Between a robot's cast base deck and its column stands a plate that also ends the lift's travel. From the column's axis (y to the rear) and the deck's top, it meets: the column's M6 screws at (±35.5, -17), (±35.5, 37) and (±33.5, 10), which come up through the deck, with 4 mm dowels at (±18, -18); a lift screw's 26 x 8 bearing at (0, 9), which must slide as the screw warms; two 16 mm rubber buffers at (±16, -50), to be met 8 mm above the deck; M3 screws for the outer shells at (±65.5, ±22) and for a front strip at (0, -62), all 6 mm up; and a 14 mm cable bush at (-53, 0). It passes on 130 N m of tilt, the buffers bring 7 J at full speed, the turning screw and motor included, the shells leave a radius of 72.5, and 1,000 are made a year.

The column, the screw's bearing and the outer shells all meet in this one piece, so it is 6061 plate, faced parallel and bored on the mill.

Twelve millimetres of thickness give the bearing a seat 9.5 mm deep, 1.5 mm more than its width, so it can slide. The side threads lie at mid-height. The buffers enter 20 mm pockets 4 mm deep, which puts the stops at the asked height and leaves 8 mm of metal under them.

The outline is a circle of radius 71, cut flat at the sides and front where the shells and the strip are screwed on, and also at the rear. One dowel hole is reamed and the other is a slot along the line between them. Both are opened to 8 mm from below for 2 mm, so that a thin cutter can reach through the slot. The side threads are drilled in a jig.

The part in CadQuery (millimetres):

```python
"""Foot plate. z = 0 is the robot's underside, so the deck's top lies at z = 73; +x is the robot's left."""

import cadquery as cq

UP = (0, 0, 1)
LEFT = (1, 0, 0)
RIGHT = (-1, 0, 0)
BACK = (0, 1, 0)
SIDES = (1, -1)
PITCH = {2: 0.4, 2.5: 0.45, 3: 0.5, 4: 0.7, 5: 0.8, 6: 1.0, 10: 1.5}
CLEARANCE = {3: 3.4, 4: 4.5, 5: 5.5, 6: 6.6}
LEAD_IN = 0.5
DOWEL_PLAY = 1  # each way: of two dowels, one stands in a slot along the line between them
LOWEST = 122
DECK = 73
RISER_HOLE = (-53, 0)  # the bus cable's way into the column
BUSH_D, BUSH_PLAY = 14, 0.5  # its bush snaps into the deck and is free in the foot plate
COLUMN_R = 75.5
SHELL_WALL = 3
SHELL_SCREW_X = 65.5
SHELL_SCREW_Y = 22
COLLAR_SCREW_Z = 79
FRONT_BACK = -62
FOOT_T = 12
SPINE_FOOT = DECK + FOOT_T
CHAMBER_BACK = 32
SPINE_WALL = 3
SPINE_BACK = CHAMBER_BACK + SPINE_WALL
END_PORTS = [(x * 35.5, y) for x in SIDES for y in (-17, 37)]
PORTS = END_PORTS + [(x * 33.5, 10) for x in SIDES]
SPINE_DOWELS = [(x * 18, -18) for x in SIDES]
RAIL_SEAT = -22
BLOCK_H = 24
SCREW_Y = 9
BUFFER_L = 15
BUFFER_X = 16
BUFFER_POCKET = 20
OVERRUN = 2
SLED_BACK = RAIL_SEAT - BLOCK_H
SLED_T = 8
SLED_FROM = -24
BUFFERS = [(x * BUFFER_X, SLED_BACK - SLED_T / 2) for x in SIDES]
LOWER_STOP = LOWEST + SLED_FROM - BUFFER_L - OVERRUN


def tapped(m, depth, at, way):
    """The cutter for a blind tapped hole: the thread, then the core drill's run-out and tip."""
    core = m - PITCH[m]
    drilled = depth + 3 * PITCH[m]
    cutter = (
        cq.Workplane("XZ")
        .polyline([
            (0, 0), (m / 2, 0), (m / 2, depth), (core / 2, depth),
            (core / 2, drilled), (0, drilled + 0.3 * core),
        ])
        .close()
        .revolve(360, (0, 0, 0), (0, 1, 0))
    )
    place = cq.Plane(origin=at, xDir=UP, normal=way).location
    return cq.Workplane(obj=cutter.val().moved(place))


FOOT_SEAT = 9.5  # a 6000 floats in it as the screw warms
DOWEL_RELIEF = (8, 2)  # diameter and depth: the dowels' holes are opened from below, so that a thin cutter reaches through the slot
radius = COLUMN_R - SHELL_WALL - 1.5
top = (0, 0, SPINE_FOOT)

outline = cq.Workplane("XY", origin=(0, FRONT_BACK, DECK)).box(
    2 * SHELL_SCREW_X, SPINE_BACK + 8.5 - FRONT_BACK, FOOT_T, centered=(True, False, False)
)
part = cq.Workplane("XY", origin=(0, 0, DECK)).circle(radius).extrude(FOOT_T).intersect(outline)

# bearing
part = (
    part.faces(">Z").workplane(origin=top)
    .pushPoints([(0, SCREW_Y)])
    .cboreHole(20, 26, FOOT_SEAT)
    .faces(">Z").edges("%CIRCLE").edges(cq.selectors.RadiusNthSelector(0))
    .chamfer(LEAD_IN)
)

# spine, dowels, cable and buffers
part = (
    part.faces(">Z").workplane(origin=top)
    .pushPoints(PORTS).hole(CLEARANCE[6])
    .faces(">Z").workplane(origin=top)
    .pushPoints(SPINE_DOWELS[:1]).slot2D(2 * DOWEL_PLAY + 4, 4).cutThruAll()
    .faces(">Z").workplane(origin=top)
    .pushPoints(SPINE_DOWELS[1:]).hole(4)
    .faces(">Z").workplane(origin=top)
    .pushPoints([RISER_HOLE]).hole(BUSH_D + BUSH_PLAY)
    .faces(">Z").workplane(origin=top)
    .pushPoints(BUFFERS).circle(BUFFER_POCKET / 2).cutBlind(LOWER_STOP - SPINE_FOOT)
)

# dowel relief
part = part.cut(
    cq.Workplane("XY", origin=(0, 0, DECK))
    .pushPoints(SPINE_DOWELS)
    .circle(DOWEL_RELIEF[0] / 2)
    .extrude(DOWEL_RELIEF[1])
)

# shell screws on the left and right, and the strip's in front
for y in SIDES:
    part = part.cut(tapped(3, 7, (SHELL_SCREW_X, y * SHELL_SCREW_Y, COLLAR_SCREW_Z), RIGHT))
    part = part.cut(tapped(3, 7, (-SHELL_SCREW_X, y * SHELL_SCREW_Y, COLLAR_SCREW_Z), LEFT))
part = part.cut(tapped(3, 8.5, (0, FRONT_BACK, COLLAR_SCREW_Z), BACK))

result = part
```
